One of the servo motors on our outdoor robot has an open rear end, with the brake and resolver just inside. It needs a cover that keeps rain and knocks out.

The motor's end face is 148 mm across its flats. Its corners are cut off at 45°, 154 mm across. It has four M5 threads on a 128 mm circle, one in the middle of each flat side. A 2 mm rubber gasket lies on the face and should be squeezed to 1.6 mm. Leave at least 25 mm of depth free behind the face for looped leads. The only loads are the screws and an occasional bump. We make 500 robots a year, one such cover on each, and we have our own foundry.

I cast it in A356 in sand. Aluminium keeps weight off the arm, and 500 a year suits a pattern. Walls and roof are 6 mm, with 2° of draft.

The cover is 154 mm square with well-rounded corners, so it overhangs the motor by 3 mm in the middle of each side. It stands 47 mm high. M5 × 50 screws run through four full-height bosses, so their force goes straight down to the gasket and doesn't bend the roof. The heads sit in pockets 7 mm below the top.

Those bosses are thick spots at the end of thin walls and would shrink hollow. Two crossed ribs, 20 mm wide, join them under the roof and carry metal to them from a riser on top. The ribs end 28 mm above the joint, which keeps the 25 mm for the leads. Only the joint face and the screw holes are machined.

No rib feeds the corners, so they mustn't be thick. They are rounded with 69 mm outside and 63 mm inside, which keeps the wall there at 6 mm. With 42 mm outside it would swell to 17 mm and shrink hollow. The edges of the motor's cut corners stand out by 2.4 mm. That does no harm, as the wall still bears on the gasket all round.

The part in build123d (millimetres):

```python
"""Motor 4 cover. z = 0 is its joint face, 1.6 above the motor's end face; the roof is at the top."""

import math
from typing import NamedTuple
from build123d import *

CUT = Mode.SUBTRACT
WAYS = {"+X": (1, 0, 0), "-X": (-1, 0, 0), "+Y": (0, 1, 0), "-Y": (0, -1, 0), "+Z": (0, 0, 1), "-Z": (0, 0, -1)}
PITCH = {3: 0.5, 4: 0.7, 5: 0.8, 6: 1, 8: 1.25, 10: 1.5, 12: 1.75, 16: 2, 20: 2.5, 24: 3}
CLEARANCE = {3: 3.4, 4: 4.5, 5: 5.5, 6: 6.6, 8: 9, 10: 11, 12: 13.5, 16: 17.5, 24: 28}
CLINCH_NUT = {4: (5.4, 7.9, 2), 6: (8.7, 11, 4)}  # shank, body, height
COUNTERBORE = {4: 8, 5: 10, 6: 11, 8: 15, 10: 18, 12: 20, 16: 26, 24: 50}


def on(way, x=0, y=0, z=0):
    """A place whose own z looks that way."""
    return Plane((x, y, z), x_dir=(0, 1, 0) if way[1] == "X" else (1, 0, 0), z_dir=WAYS[way]).location


def polar(r, angle):
    return r * math.cos(math.radians(angle)), r * math.sin(math.radians(angle))


def circle_of(d, count, start=0):
    return [polar(d / 2, start + 360 * k / count) for k in range(count)]


def oblong(x0, x1, y0, y1, r):
    return [(x0, y0, r), (x1, y0, r), (x1, y1, r), (x0, y1, r)]


class Facing(NamedTuple):
    """A round machined face at `at`, from diameter `inner` out to d, cleared to `high` above it."""
    name: str
    at: Location
    d: float
    inner: float = 0
    high: float = 7
    sunk: float = 0  # how deep it lies beside a wall


class Flat(NamedTuple):
    """An oblong machined face or pocket floor at `at`, with corners r, cleared to `high` above it."""
    name: str
    at: Location
    w: float
    h: float
    r: float
    high: float = 7
    sunk: float = 0


class Seat(NamedTuple):
    """A bore below `at`, opened from the diameter `cored`, with a lead-in chamfer."""
    name: str
    at: Location
    d: float
    depth: float
    cored: float = 0
    lead: float = 0.8
    sunk: float = 0


class Rim(NamedTuple):
    """The broken edge of the face at `at`. edge: its corners or its diameter."""
    name: str
    at: Location
    edge: list | float
    size: float = 0.5
    past: float = 2  # how far the chamfer runs out beyond the edge


class Holes(NamedTuple):
    """Holes below `at`: "clear", "tap" or "ream"; spot is the diameter and height of a counterbore above them."""
    name: str
    at: Location
    points: list
    d: float
    depth: float
    kind: str = "clear"
    spot: tuple = ()
    sunk: float = 0
    tip: float = 140  # the angle of the drill's point

    @property
    def drill(self):
        return {"clear": self.d, "tap": round(self.d - PITCH.get(self.d, 0) + 0.01, 1), "ream": self.d - 0.15}[self.kind]

    @property
    def drilled(self):
        return self.depth + {"clear": 0, "tap": 2.5 * PITCH.get(self.d, 0), "ream": 1}[self.kind]


class Bolts(NamedTuple):
    """Cap screws whose heads bear at `at`, through a grip, into the piece below."""
    name: str
    at: Location
    points: list
    m: int
    length: float
    grip: float

    def moved(self, place):
        return self._replace(at=place * self.at)

    def clear(self, sunk=0):
        return Holes(self.name, self.at, self.points, CLEARANCE[self.m], self.grip + 1, "clear", (COUNTERBORE[self.m], sunk) if sunk else ())

    def tapped(self, spot=(), through=0, sunk=0):
        depth = through + 2.5 * PITCH[self.m] if through else self.length - self.grip + 2 * PITCH[self.m]
        return Holes(self.name, self.at * Pos(0, 0, -self.grip), self.points, self.m, depth, "tap", spot, sunk)

    def clinched(self):
        """The holes for self-clinching nuts in the sheet below."""
        return Holes(self.name, self.at * Pos(0, 0, -self.grip), self.points, CLINCH_NUT[self.m][0], SHEET + 2)

    def places(self):
        return [self.at * Pos(*p) for p in self.points]


class Plug(NamedTuple):
    """An angled round plug: its thread, and how high above the socket and how far aside the cable leaves."""
    thread: float
    pitch: float
    rise: float
    tail: float


class Motor(NamedTuple):
    """A flanged AC servo motor: flange face at z = 0, shaft toward -z."""
    side: float
    corner: float
    circle: float
    m: int
    screw: float
    spigot: float
    flange: float
    length: float
    rotor: float
    shaft: float
    nose: float
    power: Plug
    cover: float = 0

    @property
    def bolts(self):
        return Bolts("motor screws", Pos(0, 0, self.flange), circle_of(self.circle, 4, 45), self.m, self.screw, self.flange)

    @property
    def cover_bolts(self):
        return Bolts("cover screws", Pos(0, 0, self.cover - 7), circle_of(self.side - 28, 4), 5, 50, self.cover - 7)

    @property
    def plugs(self):
        return self.power, RESOLVER_PLUG

    @property
    def sockets(self):
        across = (-18, self.power.thread / 2 + 9)
        if self.cover:
            return [on("-X", 4 - self.side / 2, y, self.length - 22) * Rot(0, 0, 90) for y in across]
        return [Pos(-20, y, self.length) for y in across]


STOCK = 3
DRAFT = 1.5
MOTOR_PLUG = Plug(23, 1, 25, 38)
RESOLVER_PLUG = Plug(17, 1, 25, 38)
MOTOR_4 = Motor(side=156, corner=204, circle=175, m=10, screw=35, spigot=110, flange=17, length=218, rotor=88, shaft=28, nose=45, power=MOTOR_PLUG, cover=47)
COVER_RIB_W, COVER_RIB_LEVELS = 20, [(-19, 3), (-16, 0.3), (-9, 0), (-5, -4)]  # two crossed ribs in each motor cover feed its screw bosses from the riser
SHEET = 3


def outline(corners, inset=0, z=0, bevel=False):
    """A closed wire through corners (x, y, radius), drawn in by inset."""
    points = [Vector(c[0], c[1], z) for c in corners]
    hand = math.copysign(1, sum(a.cross(b).Z for a, b in zip(points, points[1:] + points[:1])))
    bends = []
    for k, corner in enumerate(corners):
        a, b = (points[k] - points[k - 1]).normalized(), (points[(k + 1) % len(points)] - points[k]).normalized()
        turn = math.atan2(a.cross(b).Z, a.dot(b))
        p = points[k] + Vector(0, 0, hand).cross(a + b) * (inset / (1 + a.dot(b)))
        r = max(corner[2] - inset * hand * math.copysign(1, turn), 1) if len(corner) > 2 else 0
        leg = r * math.tan(abs(turn) / 2)
        bends.append((p - a * leg, p + (b - a).normalized() * (r / math.cos(turn / 2) - r), p + b * leg) if r else (p,))
    edges = []
    for bend, following in zip(bends, bends[1:] + bends[:1]):
        edges += [Edge.make_line(bend[0], bend[2]) if bevel else Edge.make_three_point_arc(*bend)] if len(bend) > 1 else []
        edges.append(Edge.make_line(bend[-1], following[0]))
    return Wire(edges)


def turned(profile, at=Pos()):
    """A profile of (radius, z, fillet) revolved about z."""
    return Solid.revolve(Face(outline(profile)).moved(Plane.XZ.location), 360, Axis.Z).moved(at)


def ring(bore, d, z0, z1):
    return [(bore / 2, z0), (d / 2, z0), (d / 2, z1), (bore / 2, z1)]


def tiered(corners, levels, at=Pos()):
    """An outline lofted through levels of (z, inset)."""
    return Solid.make_loft([outline(corners, inset, z) for z, inset in levels], ruled=True).moved(at)


def slab(corners, low, high, edge=0, at=Pos(), draft=DRAFT):
    """An outline drawn to low and high with draft from z = 0, and rounded at its free ends."""
    with BuildPart() as part:
        add(tiered(corners, [(z, abs(z) * math.tan(math.radians(draft))) for z in sorted({low, 0, high})]))
        if edge:
            fillet([e for z in (low, high) if z for e in part.edges().filter_by_position(Axis.Z, z - 0.01, z + 0.01)], edge)
    return part.part.solid().moved(at)


def cutters(feature):
    """The solids that a machined feature takes away."""
    if isinstance(feature, Facing):
        return [turned(ring(feature.inner, feature.d, 0, feature.high), feature.at)]
    if isinstance(feature, Flat):
        floor = Face(outline(oblong(-feature.w / 2, feature.w / 2, -feature.h / 2, feature.h / 2, feature.r)))
        return [Solid.extrude(floor, (0, 0, feature.high)).moved(feature.at)]
    if isinstance(feature, Rim):
        slope = [(-feature.size - feature.past, -feature.past), (0.5, feature.size + 0.5)]
        if isinstance(feature.edge, list):
            return [tiered(feature.edge, [(z, -feature.past - 0.5) for z, _ in slope], feature.at) - tiered(feature.edge, slope, feature.at)]
        return [turned([(feature.edge / 2 - inset, z) for z, inset in (*slope, (0.5, -feature.past))], feature.at)]
    r = feature.d / 2
    if isinstance(feature, Seat):
        mouth = [(r, -feature.lead), (r + feature.lead, 0)] if feature.lead else []
        return [turned([(0, -feature.depth), (r, -feature.depth), *mouth, (r + feature.lead, 0.5), (0, 0.5)], feature.at)]
    core = r if feature.kind == "ream" else feature.drill / 2
    tip = [(0, -feature.depth)] if feature.kind == "clear" else [(0, -feature.drilled - core / math.tan(math.radians(feature.tip / 2))), (core, -feature.drilled), (core, -feature.depth)]
    mouth = [(feature.spot[0] / 2, 0), (feature.spot[0] / 2, feature.spot[1]), (0, feature.spot[1])] if feature.spot else [(0, 0)]
    hole = turned(list(dict.fromkeys([*tip, (r, -feature.depth), (r, 0), *mouth])))
    return [hole.moved(feature.at * Pos(*p)) for p in feature.points]


def machine(features):
    """Cuts faces, seats and holes into the part that is being built."""
    add([solid for feature in features for solid in cutters(feature)], mode=CUT, clean=False)


def motor_cover_cuts(motor):
    return [Flat("joint face", on("-Z"), motor.side + 60, motor.side + 60, 40), motor.cover_bolts.clear(sunk=8)]


def motor_cover_skin(motor):
    half = motor.side / 2 - 1
    # Its corners share their centres with the room's, so that the wall is as thick there as elsewhere
    return slab(oblong(-half, half, -half, half, half - 8), 0, motor.cover + STOCK, 6, Pos(0, 0, -STOCK), draft=2)


def motor_cover_room(motor):
    half = motor.side / 2 - 7
    with BuildPart() as room:
        add(slab(oblong(-half, half, -half, half, half - 8), 0, motor.cover - 2, 5, Pos(0, 0, -STOCK - 1), draft=2))
        add([turned([(0, -5), (9, -5), (11, motor.cover), (0, motor.cover)], Pos(*p)) for p in motor.cover_bolts.points], mode=CUT)
        rib = centred(2 * motor.cover_bolts.points[0][0], COVER_RIB_W, 6)
        add([tiered(rib, COVER_RIB_LEVELS, Pos(0, 0, motor.cover) * Rot(0, 0, turn)) for turn in (0, 90)], mode=CUT)
    return room.part


def centred(w, h, r):
    return oblong(-w / 2, w / 2, -h / 2, h / 2, r)


motor = MOTOR_4

with BuildPart() as cover:
    add(motor_cover_skin(motor))
    add(motor_cover_room(motor), mode=CUT)
    machine(motor_cover_cuts(motor))

result = cover.part
```
